This tube stands still on the upright axis of a robot base and leads seven cables, a bundle 52 mm across, up through a column that turns ±185° round it. Heights count from the floor. The base grips the tube in a 90 mm bore from 208 to 234 mm, and it is fitted from above. A rubber lip seal for a 90 mm shaft, which comes down over the tube's top with the column, runs on it from 412 to 424 mm and keeps gear lubricant in; the turning gear has a 96 mm bore, and the column's hole opens at 435 to 441 mm, beside a higher wall. A rubber clamp 16 mm long, ordered to suit the bore, holds the cables in the tube's lower end. A second clamp grips them from 716 mm up. A rubber bush with a 78 mm bore sits in the tube's upper end and guards its rim; the cables turn freely in it. The cables may twist 360° a metre, and twisting them takes about 2 N m. Two tubes are needed a year.

The cables set the lower end. At 185° they need 185 / 360 = 0.514 m of free length. I give them 600 mm, or 308° a metre, so the lower clamp ends at 116 mm and the tube starts at 100. It ends at 450, 9 mm or more above the rim of the column's hole.

Drawn S235 tube, turned to a 3 mm wall, leaves an 84 mm bore, 16 mm clear round the bundle, and 13 mm in the bush. The upper length is ground to 90.08 mm, which gives a press fit in the base. It is hard chromed, because the seal's lip rubs on it. A square 90.08 mm corner at the top would cut or fold that lip as the column comes down, so the top has a smooth lead-in at 30° to the axis, 4 mm long, down to 85.5 mm. That leaves 0.75 mm of the wall at the rim.

At 90.08 mm the whole lower end would have to be forced through the base. It is therefore turned to 89.8 mm and drops through the 90 mm bore. A 2 mm taper then leads the seat in, and only the seat is pressed.

The model, in build123d:

```python
"""Cable tube."""

import math
from build123d import *

TAP_DRILL = {2: 1.6, 2.5: 2.05, 3: 2.5, 4: 3.3, 5: 4.2, 6: 5, 8: 6.8, 10: 8.5, 12: 10.2, 16: 14}
PRESS = 0.04  # half of what the pressed tube has over its bore
LEAD_IN = 0.5


def polygon(corners):
    """A face through corners (x, y), or (x, y, radius) where the corner is rounded."""
    turns = []
    for before, corner, after in zip([corners[-1], *corners], corners, [*corners[1:], corners[0]]):
        here = Vector(*corner[:2])
        if len(corner) == 2:
            turns.append([here])
            continue
        back, on = ((Vector(*p[:2]) - here).normalized() for p in (before, after))
        half = math.radians(back.get_angle(on)) / 2
        run, rise = corner[2] / math.tan(half), corner[2] / math.sin(half) - corner[2]
        turns.append([here + back * run, here + (back + on).normalized() * rise, here + on * run])
    return joined(turns)


def joined(turns):
    """The face that corners (one point) and arcs (three points) bound when lines join them."""
    edges = []
    for turn, after in zip(turns, [*turns[1:], turns[0]]):
        if len(turn) == 3:
            edges.append(Edge.make_three_point_arc(*turn))
        if (after[0] - turn[-1]).length > 1e-6:
            edges.append(Edge.make_line(turn[-1], after[0]))
    face = Face(Wire(edges))
    return face if face.normal_at().Z > 0 else -face


def spun(profile, plane=Plane.XY):
    """The solid of a profile (radius, height[, rounding]) revolved about the plane's normal."""
    return plane * Solid.revolve(Plane.XZ * polygon(profile), 360, Axis.Z)


def stepped(outside, inside=(), edge=LEAD_IN):
    """The profile of a turned piece from its steps (diameter, from, to), outside and inside, with its outer corners chamfered by edge; 0 leaves them square."""
    corners = [p for d, a, b in outside for p in ((d / 2, a), (d / 2, b))]
    corners += [p for d, a, b in inside[::-1] for p in ((d / 2, b), (d / 2, a))] or [(0, outside[-1][2]), (0, outside[0][1])]
    profile = []
    for before, here, after in zip([corners[-1], *corners], corners, [*corners[1:], corners[0]]):
        back, on = Vector(*before) - Vector(*here), Vector(*after) - Vector(*here)
        if here[0] > 0 and on.cross(back).Z > 0 and min(back.length, on.length) > 2 * edge > 0:
            profile += [tuple(Vector(*here) + way.normalized() * edge)[:2] for way in (back, on)]
        else:
            profile.append(here)
    return profile


def drill(*patterns):
    """Cuts patterns of holes from the part that is being built."""
    tools = []
    for holes in patterns:
        steps = [holes.sink] if holes.sink else []
        steps += [(holes.d, holes.thread)] if holes.thread else []
        if holes.depth > holes.thread:
            steps.append((TAP_DRILL[holes.d] if holes.thread else holes.d, holes.depth))
        tops = [0, *(depth for _, depth in steps)]
        tool = spun([(0, 0), *(p for (d, depth), top in zip(steps, tops) for p in ((d / 2, -top), (d / 2, -depth))), (0, -tops[-1])])
        tools += [holes.plane.location * Pos(x, y) * tool for x, y in holes.spots]
    add(tools, mode=Mode.SUBTRACT)


BASE_TOP = 240
BASE_DECK = 32
A1_TUBE_D, A1_TUBE_WALL = 90, 3
DECK_TOP = 435


def turned(profile, *patterns, cuts=()):
    with BuildPart() as part:
        revolve(Plane.XZ * polygon(profile), Axis.Z)
        if cuts:
            add(list(cuts), mode=Mode.SUBTRACT)
        if patterns:
            drill(*patterns)
    return part.part


A1_TUBE_ENDS = (100, DECK_TOP + 15)
A1_TUBE_LEAD = (85.5, 4)  # the smooth lead-in for the seal's lip: diameter at the rim, and length
A1_TUBE_STEPS = [(A1_TUBE_D - 0.2, A1_TUBE_ENDS[0], BASE_TOP - BASE_DECK - 2), (A1_TUBE_D + 2 * PRESS, BASE_TOP - BASE_DECK, A1_TUBE_ENDS[1] - A1_TUBE_LEAD[1]),
                 (A1_TUBE_LEAD[0], A1_TUBE_ENDS[1], A1_TUBE_ENDS[1])]  # no length of its own: the lead-in runs up to it

result = turned(stepped(A1_TUBE_STEPS, [(A1_TUBE_D - 2 * A1_TUBE_WALL, *A1_TUBE_ENDS)], edge=0))
```
